- Joins the printed flange of a model robot to its Ø3.97 steel shaft, and gives the joint's brake a face to rub on.
- Datum: front face of the shaft's 4 x 8 x 2 ball bearing, z forward. The shaft ends at z = 5.3. Its notch, 3.2 wide and 0.4 deep, is centred at z = 2.6.
- Only the bearing's inner ring, up to Ø5.2, may be touched.
- Brake ring: phenolic laminate, Ø16/12.6, doesn't turn, and presses forward with 3.9 N. Its working face is at z = 0.3.
- Flange: resin, in front of z = 1.4. It can be bored, and has a Ø2.9 radial way to the notch.
- Loads: 0.008 N m of brake torque, 20 N in any direction at z = 7.3. Tightening must not strain the resin.
- Ten a year, dry room.

Two jobs meet in 5.3 mm of length: a rubbing face and a clamp. Stainless 303 suits both and is turned and reamed from bar.

From the rear, a Ø5.2 land, 0.3 high, touches the bearing's inner ring alone. Then comes a Ø16 disc, 0.8 thick, which covers the brake ring's full width. At a mean radius of 7.15 mm and a friction of 0.3 the brake gives 3.9 x 0.3 x 7.15 = 8.4 N mm.

The rest is a Ø10 barrel. Its 3 mm wall holds an M2.5 thread at z = 2.6, over the shaft's notch. A screw force of 300 N holds 0.15 x 300 x (2 + 1.6) = 162 N mm, far above the brake, and it stays within the metal.

Two flats, 8 across on the last 1.5 mm, key the barrel in the resin.

The model, in build123d:

```python
"""Flange hub."""

from build123d import *

FOREARM_LENGTH = 193.5
GAP = 0.5  # between parts that move
LEAD_IN = 0.3
SET_SCREW_Z = 45
SEAM_X = -147
SEAM_S = FOREARM_LENGTH + SEAM_X
DOME_SCREW_X = 41.5
FLANGE_SCREW_X = -35.3
FLANGE_HUB = (10, 5.3, 8, 1.5)
A6_LAND = (5.2, 0.3)
ENCODER_NOSE = 3.5
A6_BEARING = (4, 8, 2)
KEY_PLAY = 0.03
SPINDLE_COLLAR = (36, 38)
LINING_T = 1.5
BRAKE_RING = (16, 12.6, LINING_T)
A6_FACE_T = 0.8
A6_ENCODER_X = -22
A6_COLLAR_L = 2.7
A6_SHAFT_AT = ENCODER_NOSE + GAP  # from the shoulder of the joint's angle encoder, 10.7 behind the datum
A6_CARTRIDGE_L = A6_SHAFT_AT + 2 * A6_BEARING[2] + A6_COLLAR_L
A4_NOTCH_AT, A6_NOTCH_AT = DOME_SCREW_X - SEAM_S - GAP / 2, A6_ENCODER_X - FLANGE_SCREW_X
FLIP = Rot(180, 0, 0)
TO_VIEWER = Rot(90, 0, 0)
COLUMN_HUB_SCREW, WRIST_HUB_SCREW, FLANGE_HUB_SCREW = (Pos(0, 0, z) * TO_VIEWER for z in (SET_SCREW_Z - SPINDLE_COLLAR[1], -A4_NOTCH_AT, A6_NOTCH_AT - A6_CARTRIDGE_L))


def polygon(points, plane=Plane.XY, radius=0):
    with BuildSketch(plane) as sketch:
        with BuildLine():
            Polyline(*points, close=True)
        make_face()
        if radius:
            fillet(sketch.vertices(), radius)
    return sketch.sketch


def spin(profile, place=Location(), mode=Mode.ADD):
    """Revolves (radius, z) corners about the z of place."""
    revolve(polygon(profile, Plane(place * Plane.XZ.location)), Axis(place), mode=mode)


def spin_at(places, profile, mode=Mode.SUBTRACT):
    """The same revolved feature at each place."""
    tool = revolve(polygon(profile, Plane.XZ), Axis.Z, mode=Mode.PRIVATE)
    with Locations(*places):
        add(tool, mode=mode)


def post(places, d, start, end, mode=Mode.ADD):
    """A cylinder along the z of each place."""
    with Locations(*(p * Pos(0, 0, (start + end) / 2) for p in places)):
        Cylinder(d / 2, abs(end - start), mode=mode)


def hole(places, d, start, end):
    post(places, d, start, end, Mode.SUBTRACT)


def block(x, y, z, place=Location(), mode=Mode.ADD):
    with Locations(place * Pos(sum(x) / 2, sum(y) / 2, sum(z) / 2)):
        Box(abs(x[1] - x[0]), abs(y[1] - y[0]), abs(z[1] - z[0]), mode=mode)


def seat(places, d, depth):
    """A blind hole with a lead-in."""
    spin_at(places, [(0, -depth), (d / 2, -depth), (d / 2, -LEAD_IN), (d / 2 + LEAD_IN, 0), (0, 0)])


def hub_end(hub):
    """The end that goes into the flange; z runs that way."""
    r, length = hub[0] / 2, hub[1]
    return [(r, length - LEAD_IN), (r - LEAD_IN, length)]


def flange_hub_profile():
    """The land meets the bearing; the brake ring rubs on the rear face of the disc."""
    land, height, face = A6_LAND[0] / 2, A6_LAND[1], BRAKE_RING[0] / 2
    return [(land, 0), (land, height), (face, height), (face, height + A6_FACE_T), (FLANGE_HUB[0] / 2, height + A6_FACE_T), *hub_end(FLANGE_HUB)]


def solid_of(profile):
    spin([(0, profile[0][1]), *profile, (0, profile[-1][1])])


def two_flats(across, start, end):
    for turn in (0, 180):
        block(((across - KEY_PLAY) / 2, across), (-across, across), (start, end), Rot(0, 0, turn), Mode.SUBTRACT)


profile = flange_hub_profile()
size = FLANGE_HUB
bore = A6_BEARING[0]
screw = FLANGE_HUB_SCREW
thread_d = 2.5

d, length, across, flats = size
with BuildPart() as hub:
    solid_of(profile)
    seat([FLIP], bore, length)
    two_flats(across, length - flats, length)
    hole([screw], thread_d, 0, d / 2)

result = hub.part
```
